- Job: long side of the box that houses a mobile robot's electronics; it also stiffens the floor plate. 1,200 a year, for left and right.
- Datum: middle of the wall's foot, on top of the floor and on the wall's outer face.
- Floor: aluminium, 5 mm thick, with slots 30.5 mm long at x = -200, 0 and 200.
- End walls meet it at x = ±270; they are 125 mm high.
- Two cross beams lie on top, 125 mm up, at x = -245 and 68. On the other side of the robot the row is turned end for end. Each beam has two M4 screws on this side, 12 mm either side of its middle and 10 mm outside the outer face.
- A light cover lies on the outer face up to 50 mm high, held by M3 screws at x = -255, 0 and 255, 44 mm up. The light's plug, 10 × 7 mm, passes inward at x = -100, 22 mm up.
- Load: 56 Nm, bending the wall in its own plane.
- About 100 W of heat has to leave the box without a fan. Outside, 36 mm is free under the robot's shell, which is open along its rim.

The wall has to stiffen a floor, hold small screws and let heat out. I laser cut it from 4 mm 5052 aluminium, which welds to the floor and gives an M4 thread nearly six turns.

Three 30 mm tabs drop into the floor's slots and place the wall for welding. They reach 4 mm down, so they end inside the 5 mm floor.

The top edge is folded outward by 18 mm. That puts metal under the beam screws, 10 mm out, and stiffens the edge without taking room from the electronics.

Four vents of 96 × 38 mm begin 57 mm up, just above the light cover. At a vent the remaining section still takes the 56 Nm with about 6 MPa.

The flange has eight tapped holes though each side uses four. With both rows drilled, one piece serves left and right.

The part in CadQuery (millimetres):

```python
"""Side wall."""

import cadquery as cq

BOTH = (1, -1)
BEND_R = {1: 1, 2: 2, 3: 4, 4: 5, 5: 6}  # inside radius for each sheet thickness
WALL_T = 4
PLATE_T = 5
FLOOR_Z = 170
FLOOR_TOP = FLOOR_Z + PLATE_T
CORE_W = 220
CORE_H = 125
CORE_SEAM = 270
WALL_FLANGE = 18
BEAM_YS = (-245, 68)
BEAM_SCREWS = [(s * (CORE_W + 10), t * 12) for s in BOTH for t in BOTH]
TAB_L = 30
SIDE_TABS = (-200, 0, 200)
LIGHT_Z = 197
LIGHT_PLUG_X = -100
DIFFUSER_SCREW_Z = 219
SIDE_DIFFUSER_SCREWS = (-255, 0, 255)


def pierce(body, plane, points, diameter, reach=5):
    """Holes through whatever lies within reach of the plane."""
    return body.cut(plane.pushPoints(points).circle(diameter / 2).extrude(reach, both=True))


top = CORE_H - WALL_T / 2
inside = CORE_H - WALL_T

# the folded sheet
wall = (
    cq.Workplane("YZ")
    .polyline([
        (0, 0),
        (WALL_T, 0),
        (WALL_T, CORE_H),
        (-WALL_FLANGE, CORE_H),
        (-WALL_FLANGE, inside),
        (0, inside),
    ])
    .close()
    .extrude(CORE_SEAM, both=True)
)
wall = wall.edges(cq.selectors.NearestToPointSelector((0, 0, inside))).fillet(BEND_R[WALL_T])
wall = wall.edges("|X and >Y and >Z").fillet(BEND_R[WALL_T] + WALL_T)

# tabs along the lower edge
tab_h = PLATE_T - 1
tabs = (
    cq.Workplane("XZ")
    .pushPoints([(tab, -tab_h / 2) for tab in SIDE_TABS])
    .rect(TAB_L, tab_h)
    .extrude(-WALL_T)
)
wall = wall.union(tabs)

# vents to the room under the shell, which is open along its rim
vents = (
    cq.Workplane("XZ", origin=(0, 0, 76))
    .rarray(130, 1, 4, 1)
    .rect(96, 38)
    .extrude(-WALL_T)
    .edges("|Y")
    .fillet(12)
)
wall = wall.cut(vents)

wall = pierce(wall, cq.Workplane("XZ"), [(LIGHT_PLUG_X, LIGHT_Z - FLOOR_TOP)], 14)
wall = pierce(wall, cq.Workplane("XZ"), [(x, DIFFUSER_SCREW_Z - FLOOR_TOP) for x in SIDE_DIFFUSER_SCREWS], 3)
wall = pierce(
    wall,
    cq.Workplane("XY", origin=(0, 0, top)),
    [(s * at + dy, CORE_W - x) for s in BOTH for at in BEAM_YS for x, dy in BEAM_SCREWS[:2]],
    4,
)

result = wall
```
